A prosthetic hand is turned at the wrist by the wearer's other hand and must then stay where it is. This part makes the friction.
- It lies between two flat ABS faces: the hand's disc, 42 mm in diameter, and the forearm's cap.
- A round boss on the cap, 34.6 mm in diameter and 0.5 mm high, centres it.
- Inside the ring, a stop lug under the disc runs in a groove of the cap, 0.3 mm above its floor while the ring is new.
- Springs press the faces together with 100 N. They lose 7 N for each 0.1 mm that the part wears, until their nut is reset.
- It must hold at least 1 N m and allow slow turning through ±90°.
- Sweat and dust may reach it.
- 100 a year.

To hold 1 N m under only 100 N, the friction must act far out and be high. A ring from 35 to 42 mm has a mean radius of 19.25 mm, so it needs a coefficient of 0.52. Greasy plastic on plastic won't give that; clean, dry rubber at about 0.8 gives 1.5 N m. Sweat and skin grease can take rubber below 0.52 too, and the wrist then slips at less than 1 N m. So the hold must be tried with a wet, greasy ring before the part is released. If it slips, a third spring must be nested with the two, as their nut can add only 21 N before its plate seats. Three give 150 N, which needs only 0.35, and the trial must be repeated.

The outside matches the hand's disc, and the bore drops over the boss with 0.2 mm all round. At 1 mm thick the ring stands 0.5 mm above the boss, but the plastic stays apart only for the first 0.3 mm of wear: then the lug lands in its groove and takes load off the ring. By then the springs would have eased to 79 N, which holds 1.2 N m dry but needs a coefficient of 0.66. So their nut must be reset as the ring wears, and the ring replaced before it has lost 0.3 mm. The pressure is 100 N / 423 mm² = 0.24 MPa, low enough for soft sheet. A flat ring is simply cut from that sheet, and is glued to the cap so that it slips on one known face.

The model, in build123d:

```python
"""Wrist friction washer."""

from build123d import *

HUB_D = 42
WASHER_BORE = 35
RUBBER_T = 1
ABOVE = (Align.CENTER, Align.CENTER, Align.MIN)
BELOW = (Align.CENTER, Align.CENTER, Align.MAX)


def post(places, d, length, mode=Mode.ADD):
    """A cylinder from each place along its z; backward if the length is negative."""
    with Locations(*places):
        Cylinder(d / 2, abs(length), align=ABOVE if length > 0 else BELOW, mode=mode)


def bore(places, d, length):
    post(places, d, length, Mode.SUBTRACT)


bore_d = WASHER_BORE
d = HUB_D
t = RUBBER_T

with BuildPart() as washer:
    post([(0, 0, 0)], d, t)
    bore([(0, 0, 0)], bore_d, t)

result = washer.part
```
